- Takes a motor's torque across an instrument to a second belt pulley, so that both ends of a moving bar advance together, to within 0.1 mm.
- Datum: x from the instrument's mid-plane, along the shaft.
- Motor end: the motor's own 5 mm shaft stops at x -56.5. A coupling, 5 mm bore, spans x -67 to -45; its set screw for this part is at x -49.
- Far end: two ball bearings, 5 mm bore, fill x 96 to 106. A pulley, 5 mm bore, spans x 110.25 to 126.25, with its set screw at x 122.75 and its belt centred at x 114.75.
- Torque: 0.18 N m at most, reversing. Belt pull: 30 N. Speed: 10 turns a second.
- 1,500 a year.

Wind-up is what could skew the bar, so I check it first. A 5 mm steel shaft twists 180 × 172 / (77,000 × 61.4) = 0.0066 rad between its set screws at full torque. On a pulley of about 6.4 mm radius that is 0.04 mm at the belt, so the bores' 5 mm is enough and the shaft needs no steps.

It runs from x -55.5, 1 mm short of the motor's shaft, to 126.5: 182 mm. The belt overhangs the outer bearing's centre by 11.25 mm and bends the shaft with 30 × 11.25 / 12.3 = 27 MPa, which is low for steel.

Each end has a flat 10 mm long and 0.5 mm deep under its set screw. The screws then can't slip when the torque reverses, and any burr stays below the diameter that has to slide through the bearings. I turn it from 303, which cuts freely, and grind it to fit the bearings. The ends have 0.4 mm chamfers to lead them in.

The part in CadQuery (millimetres):

```python
"""Cross shaft, drawn along z: z here is the instrument's x, from the same mid-plane."""

import cadquery as cq

CHAMFER = 0.4  # lead-in at both ends
MOTOR_FLAT = 2
CROSS_SHAFT, CROSS_D, CROSS_FLAT_L = (-55.5, 126.5), 5, 10

shaft = (
    cq.Workplane("XY", origin=(0, 0, CROSS_SHAFT[0]))
    .circle(CROSS_D / 2)
    .extrude(CROSS_SHAFT[1] - CROSS_SHAFT[0])
    .faces("<Z or >Z")
    .edges()
    .chamfer(CHAMFER)
)
for z in (CROSS_SHAFT[0], CROSS_SHAFT[1] - CROSS_FLAT_L):
    flat = cq.Workplane("XY", origin=(0, MOTOR_FLAT, z)).box(
        2 * CROSS_D, CROSS_D - MOTOR_FLAT, CROSS_FLAT_L, centered=(True, False, False)
    )
    shaft = shaft.cut(flat)

result = shaft
```
